Background: this bracket carries the front idler of a belt inside the hollow left front of a machine base.

Requirements, in mm from the axle's middle position in the belt's mid-plane (x forward, y outward, z up):
- It hangs from a 2 mm sheet whose underside is at z = 44, with 3.4 mm holes at x = 14, y = -3 and 6. Screws come from above.
- The idler's yoke has a flat side at y = -10. An M5 axle screw enters from the inner side, must slide 4 mm each way along x, and is then clamped.
- An M4 screw on the x axis, driven from the front, pulls the yoke forward. The yoke reaches x = 26 at mid-travel.
- The belt pulls backward with 100 N.
- Free room: y from -27 to 29; forward to x = 62 at axle height; above z = 22, back to x = -9.
- Dry, indoors. 300 a year.

Three faces are needed, square to each other: one to hang by, one to clamp the axle against, one for the tension screw to push on. A single 2 mm steel blank with two bends gives all three.

The cheek lies at y = -10, flat against the yoke. Its slot is 5.2 mm wide with 8 mm between end centres, which gives the 4 mm each way. The top flange, 28 x 20 mm, has holes for two M3 clinch nuts, because nobody can hold a nut in there.

The front lug starts at x = 31, so the yoke still clears it by 1 mm at the end of its travel. Its screw pulls 11 mm beside the cheek's middle: 100 N x 11 mm = 1,100 N mm on a section 20 x 2 mm, or 82 MPa, which mild steel bears.

It is laser-cut, bent, drilled and zinc-plated.

The model, in FreeCAD:

```python
"""Left idler bracket, drawn where it sits in the machine: the axle's middle position is at (400, -225, 67), x points forward, z up, and outward is toward -y."""

import math

import FreeCAD as App
import Part
from FreeCAD import Vector

CLEAR = {2: 2.4, 2.5: 2.9, 3: 3.4, 4: 4.5, 5: 5.5, 8: 8.4, 10: 10.5}  # ISO 273
CLINCH = {3: (4.2, 6.3, 1.5), 4: (5.4, 7.9, 2), 5: (6.4, 8.7, 2)}  # self-clinching nuts: hole, body, height
LIGHT = 1.5
FRAME = 2
HEAVY = 3
RADIUS = {LIGHT: 1.5, FRAME: 1.5, HEAVY: 2}
DECK_Z = 113
CEILING_Z = DECK_Z - FRAME
HORN_X = 406
YOKE_GAP = 16
AXLE_HOLE = 5.2
BELT_Y = 225
BELT_Z = 67
Y_IDLER_X = 400
TENSION_X, BRACKET_SCREWS = 431, ((414, 222), (414, 231))


def outline(*corners):
    """A polygon face in the XY plane; a third number rounds that corner."""
    runs = []
    for i, corner in enumerate(corners):
        p = Vector(corner[0], corner[1], 0)
        if len(corner) == 2:
            runs.append([p])
            continue
        r = corner[2]
        before, after = corners[i - 1], corners[(i + 1) % len(corners)]
        u = (Vector(before[0], before[1], 0) - p).normalize()
        v = (Vector(after[0], after[1], 0) - p).normalize()
        half = u.getAngle(v) / 2
        reach = r / math.tan(half)
        middle = p + (u + v).normalize() * (r / math.sin(half) - r)
        runs.append([p + u * reach, middle, p + v * reach])
    edges = []
    for i, run in enumerate(runs):
        if len(run) == 3:
            edges.append(Part.Arc(*run).toShape())
        edges.append(Part.LineSegment(run[-1], runs[(i + 1) % len(runs)][0]).toShape())
    return Part.Face(Part.Wire(edges))


def fold(start, end, t):
    """Bends the upright sheet, t thick toward -y, at its edge from start to end (the metal lies to the right of it).
    The bend turns 90 degrees toward -y."""
    normal = Vector(0, -1, 0)
    section = Part.Face(Part.makePolygon([start, end, end + normal * t, start + normal * t, start]))
    return section.revolve(start + normal * (t + RADIUS[t]), end - start, 90)


cheek, r = BELT_Y - YOKE_GAP / 2 - FRAME, RADIUS[FRAME]
base, top, front = -cheek + FRAME, CEILING_Z - FRAME - r, TENSION_X - r
x0, x1, low, high = HORN_X - 13, HORN_X + 15, BELT_Z - 10, BELT_Z + 10
bend_y = -cheek - r

# cheek
plate = outline((Y_IDLER_X - 12, low, 3), (front, low), (front, high), (x1, top - 8), (x1, top), (x0, top), (x0, high + 2), (Y_IDLER_X - 12, high - 3, 3))
plate.Placement = App.Placement(Vector(0, base, 0), App.Rotation(Vector(1, 0, 0), 90))
plate = plate.extrude(Vector(0, -FRAME, 0))

# axle slot
left, right, radius = Y_IDLER_X - 4, Y_IDLER_X + 4, AXLE_HOLE / 2
p1, p2 = Vector(left, base, BELT_Z - radius), Vector(right, base, BELT_Z - radius)
p3, p4 = Vector(right, base, BELT_Z + radius), Vector(left, base, BELT_Z + radius)
slot = Part.Face(Part.Wire([
    Part.LineSegment(p1, p2).toShape(),
    Part.Arc(p2, Vector(right + radius, base, BELT_Z), p3).toShape(),
    Part.LineSegment(p3, p4).toShape(),
    Part.Arc(p4, Vector(left - radius, base, BELT_Z), p1).toShape(),
])).extrude(Vector(0, -FRAME, 0))

# top flange
top_bend = fold(Vector(x0, base, top), Vector(x1, base, top), FRAME)
top_flange = outline((x0, bend_y), (x0, bend_y - 20, 2), (x1, bend_y - 20, 2), (x1, bend_y))
top_flange.translate(Vector(0, 0, CEILING_Z - FRAME))
top_flange = top_flange.extrude(Vector(0, 0, FRAME))

# front flange
front_bend = fold(Vector(front, base, high), Vector(front, base, low), FRAME)
front_flange = outline((bend_y, low), (bend_y, high), (bend_y - 16, high, 2), (bend_y - 16, low, 2))
front_flange.Placement = App.Placement(Vector(TENSION_X, 0, 0), App.Rotation(Vector(1, 1, 1), 120))
front_flange = front_flange.extrude(Vector(FRAME, 0, 0))

holes = [Part.makeCylinder(CLINCH[3][0] / 2, FRAME, Vector(x, -y, CEILING_Z - FRAME)) for x, y in BRACKET_SCREWS]
holes.append(Part.makeCylinder(CLEAR[4] / 2, FRAME, Vector(TENSION_X, -BELT_Y, BELT_Z), Vector(1, 0, 0)))

bracket = plate.multiFuse([top_bend, top_flange, front_bend, front_flange]).removeSplitter()
for hole in [slot] + holes:
    bracket = bracket.cut(hole)

result = bracket
Part.show(result)
```
